Contact that takes one pole of a DC bus from a cable plug into a circuit board. Heights are from the board's top.

- Carries up to 27.4 A continuously, at up to 750 V.
- Board 1.6 mm thick, with two plated slots for this contact, each 2.5 x 1.25 mm, centred 1.7 mm either side of its middle.
- A moulded insert holds it upright: floor from 12.9 to 14.9 mm up, with an opening 3.94 x 1 mm, entered from below through a funnel that is 4.5 x 2 mm at its mouth.
- The plug's spring contact grips a flat tongue 4 mm wide, and needs its tip at 22.9 mm.
- Plugging pushes it down, unplugging pulls it up; the soldered joints should be spared.
- Four in each motor: 10,000 a year.

A flat contact with a constant thickness is a blanking job: 1 mm C260 brass strip, stamped, tumbled to take off the burr, and silvered for low contact resistance.

The tongue is 4 x 1 mm, so 27.4 A makes 6.9 A/mm². Below the insert's floor the blade widens to 4.9 mm. This shoulder reaches 0.2 mm past the funnel's mouth on each side, and bears on the floor there when the plug is pulled off. The lower edge stands on the board between the legs and takes the push. The tongue is 0.06 mm wider than the floor's opening and holds by its press fit until it is soldered.

Two legs, each 1.5 x 1 mm, share the current at 9.1 A/mm² and keep the blade from turning. They have 0.125 mm beside each flat in the plated slots, close enough to draw solder through, and stand 1.4 mm out below. The tip's corners are rounded by 1.5 mm to lead the plug on.

The model, in CadQuery:

```python
"""Bus blade, drawn lying flat: y is the height from the board's top. Constants that end in _Z are heights from the motor's shaft."""

import cadquery as cq

PAD_Z = 73.5
BOARD_T = 1.6
BOARD_Z = PAD_Z + BOARD_T
BLADE_W = 4
BLADE_T = 1
BLADE_LEG = 1.5
BLADE_STANCE = 1.7
BLADE_Z = 98
SOCKET_FLOOR_Z = 90
SOCKET_FLOOR = SOCKET_FLOOR_Z - BOARD_Z
LIP_T = 2


def blade_outline():
    """(x, y) in the flat: two legs in the board, a shoulder under the insert's floor, and the tongue."""
    tip, shoulder, leg, wide = BLADE_Z - BOARD_Z, SOCKET_FLOOR - LIP_T, -BOARD_T - 1.4, BLADE_STANCE + BLADE_LEG / 2
    half = [(wide - BLADE_LEG, 0), (wide - BLADE_LEG, leg), (wide, leg), (wide, shoulder), (BLADE_W / 2, shoulder), (BLADE_W / 2, tip)]
    return half + [(-x, y) for x, y in reversed(half)]


blade = (
    cq.Workplane("XY")
    .polyline(blade_outline())
    .close()
    .extrude(BLADE_T)
    .edges("|Z").edges("<Y").fillet(0.5)
    .edges("|Z").edges(">Y").fillet(1.5)
)

result = blade
```
